Each railing post on our gantry's platform needs a foot between it and the supporting beam, 300 feet a year in all.

The post is a 40 mm square tube, centred on the foot and welded to it. The narrowest beam below is a box tube with a 5 mm wall and 65 mm of flat top across its width. The 4 mm floor sheet lies on that same top face, cut away so that its edges stand 38 mm from the post's centre.

The railing must stand 1 kN pushed sideways, 1156 mm above the beam. People walk beside the foot, and flux dust collects there. Welders must be able to reach right round the post after the floor is in.

The push puts 1 kN × 1.156 m = 1.16 kN m into the beam's thin top. A 60 mm square foot turns that into a pair of 19 kN forces at its edges; the 40 mm post alone would press with 29 kN. Sixty is also what fits: it leaves 2.5 mm of flat each side for the weld, and 8 mm to the cut edge of the floor.

I make it 10 mm thick, so that its top stands 6 mm above the floor sheet and the post's weld stays in reach. It is laser cut from S235, which welds readily to post and beam, with 5 mm corner radii. Both joints are welded, so there are no holes.

The model, in build123d:

```python
"""Fence foot."""

from build123d import *

COUNTERSINK = 22.4
FENCE_FOOT = (60, 60, 10)


def pilot(bore):
    """Diameter and depth of the drilling under a blind thread or seat."""
    return (round(bore.d - bore.pitch, 1), bore.depth + 3 * bore.pitch) if bore.pitch else (bore.d - 0.25, bore.depth + 0.5)


def drill(bores):
    """Cuts holes in the piece that is being built; threads stand at their major diameter."""
    cutters = []
    for bore in bores:
        at, way = Vector(bore.at), Vector(bore.way)
        cutters.append(Solid.make_cylinder(bore.d / 2, bore.depth, Plane(at, z_dir=way)))
        if bore.kind == "sunk":
            cutters.append(Solid.make_cone(COUNTERSINK / 2, bore.d / 2, (COUNTERSINK - bore.d) / 2, Plane(at, z_dir=way)))
        elif bore.kind in ("blind tap", "seat", "pocket"):
            d, depth = (bore.d, bore.depth) if bore.kind == "pocket" else pilot(bore)
            cutters += [Solid.make_cylinder(d / 2, depth, Plane(at, z_dir=way)), Solid.make_cone(d / 2, 0, 0.3 * d, Plane(at + way * depth, z_dir=way))]
    for cutter in cutters:
        add(cutter, mode=Mode.SUBTRACT)


size = FENCE_FOOT
holes = ()
bores = ()
radius = 5

with BuildPart() as plate:
    with BuildSketch():
        RectangleRounded(size[0], size[1], radius)
        for x, y, d in holes:
            with Locations((x, y)):
                Circle(d / 2, mode=Mode.SUBTRACT)
    extrude(amount=size[2] / 2, both=True)
    drill(bores)

result = plate.part
```
